We need the trip lever for a branch breaker pole, 504,000 a year at 42 per panelboard. It latches a sprung cradle and lets go when a bimetal or a magnet moves it.

It hangs on a 3.1 mm post between walls 13.5 mm apart. From the post's axis, latched, with X toward the bimetal and Y up, in mm:

- The cradle's nose, 1.5 thick, presses down with 6.6 N at Y -22.6, between X 0 and 0.7.
- The bimetal's far face is at X 9.5 and its lower end at Y -38.3. It moves toward +X when hot, and must pull the lever along.
- The magnet's two legs end at X 2.6, from Y -26 to -10, 4.6 to 6.6 either side of the middle.
- A light spring, 3.5 across, pushes toward -X at Y -5.5.
- A cam can push toward +X at Y -13.

The swing is 4°. Release must need little force.

The magnet has to attract this lever, so it is steel: 1 mm DC01, stamped in a progressive die that also curls the eye for the post.

The cradle rests on the lower edge of a window, 4.5 x 5 mm. When latched, that sill lies almost straight under the post, so the 6.6 N has hardly any lever to turn the armature. Mostly friction has to be overcome: at an assumed 0.15 that is 6.6 x 0.15 x 22.5 = 22 N mm. So the sill is kept free of zinc, and greased; dry, the friction would about double. The 4° swing moves it 1.6 mm, against 0.7 of engagement.

Beside the magnet the plate is 13.2 mm wide and covers both legs. Below the magnet it narrows to 5 mm. There it turns under the bimetal's end and up behind it, as a hook. The bimetal can thus pull the lever, and the magnet can still draw it away without bending the bimetal.

The part in OpenSCAD (millimetres):

```openscad
// Armature. Origin on its post, drawn up to the magnet. The window latches the cradle; the hook rests on the bimetal's back.
//
// At rest the sill lies straight under the post, so that only friction and the latch spring hold it: 30 N mm, and 54 if it has run dry.

$fn = 96;
eps = 0.01;

STEEL = 1;
ARMATURE_PIVOT = [43.5, 50.5];
ARMATURE_W = 13.2;
ARMATURE_SWING = 4;
ARMATURE_POST = 3.1;
CURL_R = ARMATURE_POST / 2 + 0.05;
SILL_R = 22.5;
LATCH_WINDOW = [5, 4.5];
BIMETAL_X = 51.8;
BIMETAL_T = 1.2;
BIMETAL_TIP = 12.2;
BIMETAL_BACK = BIMETAL_X + BIMETAL_T;

// A point turned about the origin.
function turned(point, angle) = [
    cos(angle) * point[0] - sin(angle) * point[1],
    sin(angle) * point[0] + cos(angle) * point[1]
];

function arc(centre, radius, start, end) =
    let (steps = ceil(abs(end - start) * $fn / 360))
    [for (i = [0:steps]) centre + turned([radius, 0], start + (end - start) * i / steps)];

leg = CURL_R + STEEL / 2;
side = ARMATURE_W / 2;
sill = -SILL_R;
high = LATCH_WINDOW[0];
wide = LATCH_WINDOW[1];
bimetal = turned([BIMETAL_BACK, BIMETAL_TIP] - ARMATURE_PIVOT, ARMATURE_SWING);
back = bimetal[0];
tip = bimetal[1];
hook = back + STEEL / 2;
foot = tip - 1.7;
bend = 1.5 * STEEL;  // from the middle line to the centre of a bend
corner = 2;          // radius where the leg narrows

// The bent sheet from the side: curl, leg, foot and hook.
module strip() {
    near = [leg + bend, foot + bend];
    far = [hook - bend, foot + bend];
    polygon(concat(
        arc([0, 0], CURL_R + STEEL, 285, 0),
        arc(near, STEEL, 180, 270),
        arc(far, STEEL, 270, 360),
        [[hook - STEEL / 2, foot + 4.5], [hook + STEEL / 2, foot + 4.5]],
        arc(far, 2 * STEEL, 360, 270),
        arc(near, 2 * STEEL, 270, 180),
        arc([0, 0], CURL_R, 0, 285)
    ));
}

// The width along the leg; both ends run clear of the sheet.
module outline() {
    half = [[foot - 3, 2.5], [sill - 8, 2.5], [sill - 4, side], [side, side]];
    offset(r = -corner) offset(delta = corner)
        offset(r = corner) offset(delta = -corner)
            polygon(concat(
                [for (p = half) [p[0], -p[1]]],
                [for (i = [3:-1:0]) half[i]]
            ));
}

module window() {
    radius = 0.5;
    translate([sill + radius, -wide / 2 + radius])
        offset(r = radius)
            square([high - 2 * radius, wide - 2 * radius]);
}

module armature() {
    difference() {
        intersection() {
            linear_extrude(2 * (side + eps), center = true) strip();
            rotate([90, 0, 90])
                linear_extrude(4 * hook, center = true) outline();
        }
        translate([leg, 0, 0]) rotate([90, 0, 90])
            linear_extrude(2 * STEEL, center = true) window();
    }
}

armature();
```
